A tilting frame hangs its whole weight on one short universal joint ahead of a moving table. Design the piece that holds this joint under the table; 20 a year.

Distances run rearward from the joint's mounting face, sideways from its axis, and down from the table's underside.
- The table starts at 54 mm. It has M8 threads at (88, ±26) and (145, ±26), and 6.2 mm dowel holes at (118, ±30).
- The joint's axis is 60 mm down. Its 80 mm flange has a 42 mm pilot 2 mm long, four M6 threads on a 68 mm circle at 45°, and two 6 mm pin holes 68 mm apart on the level diameter.
- Loads: 188 N m of twist about the axis, 380 N downward, 46 mm ahead of the mounting face, and 5 kN along the axis if the frame is blocked.
- A base plate lies 120 mm down, and a screw drive 67 mm to one side.

The joint sits 54 mm ahead of the table, so the bracket is a cantilever that must resist twist. It is milled from a block of 6061-T6, which suits 20 a year.

The foot is 165 mm long, 86 mm wide and 12 mm thick, and reaches back to both pairs of M8 screws. A 10 mm rib runs 132 mm along it to the 16 mm wall. At the table's edge, foot and rib have a torsion constant of about 65,000 mm⁴, so 188 N m gives 188,000 x 12 / 65,000 = 35 MPa. A blocked frame, 5 kN at 60 mm, loads the front screws with about 1.8 kN each.

Two reamed 6 mm holes in the wall take pins through to the flange. Each pin carries 188 / 0.068 = 2.8 kN, so the twist does not rely on friction under the M6 screws.

The wall's round top follows the flange and ends 103 mm down, 17 mm clear of the base plate.

The model, in build123d:

```python
"""Pivot bracket, drawn upside down: x runs rearward from the joint's mounting face, y sideways from its axis, and z down from the table's underside."""

import math
from collections import namedtuple
from build123d import *

SIDE_BED_DROP = 60
UNIT_W = 86
HALF = UNIT_W / 2
WALL_T, FOOT_T, RIB_T, ROOT_R, RIB_R = 16, 12, 10, 6.5, 4
LEAD_IN = 0.5
Knee = namedtuple("Knee", "foot axis rib_l rib_h")
PIVOT_BRACKET = Knee(165, SIDE_BED_DROP, 148, 75)
FLANGE_PCD = 68
FLANGE_PILOT_D = 42
FLANGE_PILOT_L = 2
PIN_D = 6
Metric = namedtuple("Metric", "pitch clear head key counterbore")
M = {3: Metric(0.5, 3.4, 5.5, 2.5, 6.5), 4: Metric(0.7, 4.5, 7, 3, 8), 5: Metric(0.8, 5.5, 8.5, 4, 10), 6: Metric(1, 6.6, 10, 5, 11), 8: Metric(1.25, 9, 13, 6, 14)}
COUNTERSINK_D = 13.4
DOWEL_D = 6
DRILL_POINT = 0.3
Holes = namedtuple("Holes", "kind size face points depth through sink", defaults=(True, 0))
WAYS = {"+X": (1, 0, 0), "-X": (-1, 0, 0), "+Y": (0, 1, 0), "-Y": (0, -1, 0), "+Z": (0, 0, 1), "-Z": (0, 0, -1)}


def pairs(*spots):
    return [(x, side * y) for x, y in spots for side in (-1, 1)]


def ring(pcd, angles=(45, 135, 225, 315)):
    return [(pcd / 2 * math.cos(math.radians(a)), pcd / 2 * math.sin(math.radians(a))) for a in angles]


def row(count, pitch, x=0):
    return [(x + (k - (count - 1) / 2) * pitch, 0) for k in range(count)]


def level(spots, z, x=0, y=0):
    return [(x + u, y + v, z) for u, v in spots]


def upright(spots, x, z):
    return [(x, u, z + v) for u, v in spots]


CENTRE = [(0, 0)]
PIVOT_SCREWS, PIVOT_DOWELS = pairs((88, 26), (145, 26)), pairs((118, 30))
FLANGE_SCREWS, FLANGE_PINS = ring(FLANGE_PCD), row(2, FLANGE_PCD)


def flange_holes(axis):
    """The seat of a flange yoke on a bracket; its screws come from behind."""
    return [
        Holes("bore", FLANGE_PILOT_D, "-X", upright(CENTRE, 0, axis), FLANGE_PILOT_L + 1, False),
        Holes("clear", 6, "-X", upright(FLANGE_SCREWS, 0, axis), WALL_T),
    ]


PIVOT_HOLES = [
    Holes("clear", 8, "-Z", level(PIVOT_SCREWS, 0), FOOT_T),
    Holes("ream", DOWEL_D, "-Z", level(PIVOT_DOWELS, 0), FOOT_T),
    *flange_holes(PIVOT_BRACKET.axis),
    Holes("ream", PIN_D, "-X", upright(FLANGE_PINS, 0, PIVOT_BRACKET.axis), WALL_T),
]


def arch(axis):
    """A wall with a round top about its axis."""
    return [(-HALF, 0), (HALF, 0), (HALF, axis + HALF, HALF), (-HALF, axis + HALF, HALF)]


def knee_side(foot, height, rib_l, rib_h):
    """Foot, rib and wall of a bracket, seen from the side."""
    return [(0, 0), (foot, 0), (foot, FOOT_T), (rib_l, FOOT_T, ROOT_R), (WALL_T, rib_h, ROOT_R), (WALL_T, height), (0, height)]


def knee_recess(foot, height, past=20):
    """The room beside a bracket's rib."""
    return [(WALL_T, FOOT_T, ROOT_R), (foot + past, FOOT_T), (foot + past, height + past), (WALL_T, height + past)]


def rounded(corners):
    """For each corner of an outline: where its arc starts and ends, and its radius, which is negative where the outline turns right."""
    for before, (x, y, *r), after in zip(corners[-1:] + corners[:-1], corners, corners[1:] + corners[:1]):
        a, b = math.atan2(y - before[1], x - before[0]), math.atan2(after[1] - y, after[0] - x)
        turn, r = math.remainder(b - a, math.tau), r[0] if r else 0
        cut = r * math.tan(abs(turn) / 2)
        yield (x - cut * math.cos(a), y - cut * math.sin(a)), (x + cut * math.cos(b), y + cut * math.sin(b)), math.copysign(r, turn)


HANGING = (Align.CENTER, Align.CENTER, Align.MAX)


def sketch(corners, plane=Plane.XY):
    arcs = list(rounded(corners))
    with BuildSketch(plane) as drawn:
        with BuildLine():
            for (start, end, r), (following, _, _) in zip(arcs, arcs[1:] + arcs[:1]):
                if r:
                    RadiusArc(start, end, -r)
                if math.dist(end, following) > 1e-6:
                    Line(end, following)
        make_face()
    return drawn.sketch


def drill(patterns):
    for kind, size, face, points, depth, through, sink in patterns:
        with Locations(*[Plane(point, z_dir=WAYS[face]).location for point in points]):
            if kind == "countersink":
                CounterSinkHole(M[size].clear / 2, COUNTERSINK_D / 2, depth, 90)
            elif sink:
                CounterBoreHole(M[size].clear / 2, M[size].counterbore / 2, sink, depth)
            else:
                Hole((M[size].clear if kind == "clear" else size) / 2, depth)
            if kind == "bore":
                Cone(size / 2, size / 2 + LEAD_IN, LEAD_IN, align=HANGING, mode=Mode.SUBTRACT)
            if kind in ("drill", "tap", "ream") and not through:
                d, deep = (size, depth) if kind == "drill" else pilot_hole(kind, size, depth)
                Hole(d / 2, deep)
                with Locations((0, 0, -deep)):
                    Cone(0, d / 2, DRILL_POINT * d, align=HANGING, mode=Mode.SUBTRACT)


def pilot_hole(kind, size, depth):
    """Diameter and depth of the drilled hole under a blind thread or dowel seat."""
    return (round(size - M[size].pitch + 0.01, 1), depth + 3 * M[size].pitch) if kind == "tap" else (size - 0.2, depth + 2)


def rib_recess(foot, height, floor):
    """What is milled away on both sides of a bracket, with the blend along the rib."""
    with BuildPart() as recess:
        extrude(sketch(knee_recess(foot, height), Plane.XZ.offset(floor)), HALF)
        fillet(recess.faces().sort_by(Axis.Y)[-1].edges(), RIB_R)
        mirror(about=Plane.XZ)
    return recess.part


knee = PIVOT_BRACKET
holes = PIVOT_HOLES

height = knee.axis + HALF
with BuildPart() as bracket:
    extrude(sketch(knee_side(knee.foot, height + 1, knee.rib_l, knee.rib_h), Plane.XZ), HALF + 1, both=True)
    extrude(sketch(arch(knee.axis), Plane.YZ), knee.foot, mode=Mode.INTERSECT)
    add(rib_recess(knee.foot, height, RIB_T / 2), mode=Mode.SUBTRACT)
    drill(holes)

result = bracket.part
```
